- Carries one lever's torque into a door latch. One length must serve every door from 32 to 45 mm thick, without cutting.
- Datum: middle of the door on the spindle axis, z toward the lever.
- Latch socket: hardened steel, 8.15 mm square, corner radius 0.8, floor at z 1, mouth at z 8.5 with a 0.4 mm chamfer. It is met blind while the rose is being fitted.
- Lever shaft's socket: zinc, same square. Mouth at z 11.7 and floor at z 30 on the thinnest door; both 6.5 mm further out on the thickest. The spring's seat is a round hole in that floor, 8 mm deep, 7.6 mm wide and narrowing to 6.9 at its end.
- A coil spring, 6 mm inside, 0.5 mm wire, pushes it toward the latch and must keep it from dropping out of the loose rose.
- Torque: 13.6 N m.
- Damp rooms, indoors.
- 100,000 a year.

The length follows from the two extreme doors. At 28 mm, seated at z 1, the square ends at z 29. That is 1 mm short of the shaft's floor in a 32 mm door, and still 10.8 mm inside its socket in a 45 mm one.

The section is 8 mm square with 1 mm corner radii, which clear the sockets' 0.8 mm corners. Torsion is 13,600 / (0.208 x 8³) = 128 MPa, modest for 23MnB4 bolt steel. Cold heading forms it from wire with no chips, and the round corners suit the die. It is zinc plated against damp.

The latch end tapers at 45 degrees, 0.5 mm in at the flats and more at the corners, so it finds the socket blind. The taper ends 1.7 mm up at the corners, which leaves 5.8 mm of full section in the socket, 5.4 mm of it below the mouth's chamfer. At the other end a 6.1 mm stub, 2 mm long, grips the spring's 6 mm end coils. The grip is short, but it only has to last until the rose is on the door.

The model, in CadQuery:

```python
"""Half spindle. A square with a lead-in for the latch socket, and a stub for its spring.

Drawn from its latch end: z 0 here is z 1 from the brief's datum.
"""

import cadquery as cq

SPINDLE, SPINDLE_EDGE, SPINDLE_L = 8, 1, 28  # EN 1906 spindle, 8 square
SPINDLE_LEAD, STUB_D, STUB_L = 0.5, 6.1, 2  # the spring's end coils grip the stub and the seat's end, and keep the spindle in the rose

tip = SPINDLE / 2 - SPINDLE_LEAD
lead = (
    cq.Workplane("XZ")
    .polyline([(0, 0), (tip, 0), (tip + SPINDLE_L, SPINDLE_L), (0, SPINDLE_L)])
    .close()
    .revolve(360, (0, 0), (0, 1))
)

spindle = (
    cq.Workplane("XY")
    .rect(SPINDLE, SPINDLE)
    .extrude(SPINDLE_L)
    .edges("|Z")
    .fillet(SPINDLE_EDGE)
    .intersect(lead)
)
stub = (
    cq.Workplane("XY", origin=(0, 0, SPINDLE_L))
    .circle(STUB_D / 2)
    .extrude(STUB_L)
    .faces(">Z")
    .edges()
    .chamfer(SPINDLE_LEAD)
)

result = spindle.union(stub)
```
